A toy chassis has an axle that runs below its two plastic side rails. We need the piece that carries it on each rail, 40,000 a year.

Take the axle's centre as the datum, with x along the rail and y up. The axle is 2 mm steel wire and turns freely. The piece lies flat on the rail's inner side, where 2 mm tapping screws come through from outside at x = -2.5 and 2.5, y = 8. A rib on the rail begins at y = 10.7, so stay below it.

The piece also holds one end of a fixed 2 mm rod, 2.05 mm over its knurl, at y = 1.95 and 5 mm to one side of the axle. The rod is pressed in at the works, and stops a small motor from turning. Seen from outside, it lies to the left on one rail and to the right on the other. The axle pushes up with 25 N when a child leans on the toy.

All the interfaces lie in one plane, so a flat stamping in DC01 steel does the job without a bend. I make it 1.2 mm thick. The axle then bears with 25 / (2 × 1.2) = 10 MPa in its 2.2 mm hole, which is low for slow running, and the screws can cut their thread in 1.6 mm pilots, so no nuts are needed.

The rod changes sides between the two rails. I pierce its 1.98 mm hole on both sides of the axle, so one blank fits either rail and either way round.

The outline is 16 × 13 mm with 2 mm corners. Its top edge ends at y = 10.5, just under the rib. At the bottom, 1.4 mm of steel remains below the axle's hole.

The model, in OpenSCAD:

```openscad
// Hanger.

$fn = 96;

ROAD_X = 37.5;
ROAD_DROP = 13;
ROD_D = 2;
RUN_D = 2.2;
PITCH = 5;
PILOT_D = 1.6;
SOCKET_D = 1.98;
PLATE_EDGE = 2.5;
REST_X = ROAD_X + PITCH;  // place along the rail of the rod that stops the motor, as ROAD_X is the axle's
HANGER_W = 16;
HANGER_T = 1.2;
HANGER_CORNER = 2;
MOTOR_D = 20.1;
REST_DROP = (MOTOR_D + ROD_D) / 2;
HANGER_H = ROAD_DROP - PITCH + 2 * PLATE_EDGE;
HANGER_HOLES = [
    [RUN_D, [0, 0]],  // the road axle; then the screws, and the rod on either side, so that it fits either way round
    for (side = [-1, 1]) [PILOT_D, [side * PITCH / 2, ROAD_DROP - PITCH]],
    for (side = [-1, 1]) [SOCKET_D, [side * (REST_X - ROAD_X), ROAD_DROP - REST_DROP]]
];

module rounded_rectangle(width, height, radius) {
    offset(r = radius)
        square([width - 2 * radius, height - 2 * radius], center = true);
}

// Carries the road axle at its origin, and the rod under the motor
module hanger() {
    linear_extrude(height = HANGER_T)
        difference() {
            translate([0, HANGER_H / 2 - PLATE_EDGE])
                rounded_rectangle(HANGER_W, HANGER_H, HANGER_CORNER);
            for (hole = HANGER_HOLES)
                translate(hole[1])
                    circle(d = hole[0]);
        }
}

hanger();
```
